Two folded brackets form the upper arm of a desktop robot, and this part joins them end to end, 30 mm apart between their facing webs. Each web is 2 mm sheet with an 8 mm centre hole and four 2.7 mm holes on a 14 mm circle, in line with those of the other web. M2.5 x 6 screws come from inside the brackets. The narrower web is 26 mm wide, and nothing should overhang it. When the shoulder drive stalls, the joint bends with up to 2.45 N m about an axis through two opposite holes. The brackets must line up without a jig, and the part rides on the arm, so grams count. It works indoors, and 2,000 are needed a year.

Both ends must be square and on one axis, which turning gives directly, so I turn it from 6061 bar, 30 mm long between its seats, and anodise it. A pilot at each end, 7.8 mm across and 1.3 high, enters the web's 8 mm hole and lines up the brackets.

Each end has four M2.5 threads, 5.5 mm deep; the screws reach 4 mm in. The body is 21 mm across, with a 23.5 mm rim, 6 mm long, at each end. The rims widen the seat against tipping and still fit the 26 mm web. If the joint tips about the rim's edge, the farthest screw pulls 2450 × 18.45 / 622 = 73 N, which is light for M2.5.

A 6 mm bore runs right through. It saves 2.5 g and leaves the pilots a wall of 0.9 mm.

The part in OpenSCAD (millimetres):

```openscad
// Arm spacer.

$fn = 96;

UPPER_ARM = 101;
PITCH = 0.45;  // of the M2.5 horn screws
EDGE = 0.3;
HORN_R = 7;
HORN_SCREW = 2.5;
HORN_ACCESS = 8;
SHOULDER_WEB = 41;
ELBOW_WEB = 30;
SPACER_D = 21;
SPACER_RIM = 23.5;
SPACER_RIM_H = 6;
SPACER_THREAD = 5.5;
SPACER_BORE = 6;
PILOT_D = HORN_ACCESS - 0.2;  // the pilots enter the webs' centre holes
PILOT_H = 1.3;
ARM_SPACER = UPPER_ARM - SHOULDER_WEB - ELBOW_WEB;
eps = 0.01;

module ring_of(r, count = 4, start = 0) {
    for (k = [0 : count - 1])
        rotate([0, 0, start + k * 360 / count])
            translate([r, 0, 0])
                children();
}

// cylinder with both end edges chamfered
module chamfered_cylinder(d, h) {
    r = d / 2;
    rotate_extrude()
        polygon([
            [0, 0], [r - EDGE, 0], [r, EDGE],
            [r, h - EDGE], [r - EDGE, h], [0, h]
        ]);
}

module tube() {
    // rims at both ends, with the waist between them
    difference() {
        chamfered_cylinder(SPACER_RIM, ARM_SPACER);
        translate([0, 0, SPACER_RIM_H])
            difference() {
                cylinder(d = SPACER_RIM + 2, h = ARM_SPACER - 2 * SPACER_RIM_H);
                translate([0, 0, -eps])
                    cylinder(d = SPACER_D, h = ARM_SPACER - 2 * SPACER_RIM_H + 2 * eps);
            }
    }
    translate([0, 0, -PILOT_H])
        chamfered_cylinder(PILOT_D, ARM_SPACER + 2 * PILOT_H);
}

// threaded hole with its tap drill, down from z = 0
module screw_hole() {
    translate([0, 0, -SPACER_THREAD])
        cylinder(d = HORN_SCREW, h = SPACER_THREAD + eps);
    translate([0, 0, -SPACER_THREAD - 1.5])
        cylinder(d = HORN_SCREW - PITCH, h = SPACER_THREAD + 1.5 + eps);
}

difference() {
    tube();
    translate([0, 0, -PILOT_H - eps])
        cylinder(d = SPACER_BORE, h = ARM_SPACER + 2 * (PILOT_H + eps));
    translate([0, 0, ARM_SPACER])
        ring_of(HORN_R) screw_hole();
    mirror([0, 0, 1])
        ring_of(HORN_R) screw_hole();
}
```
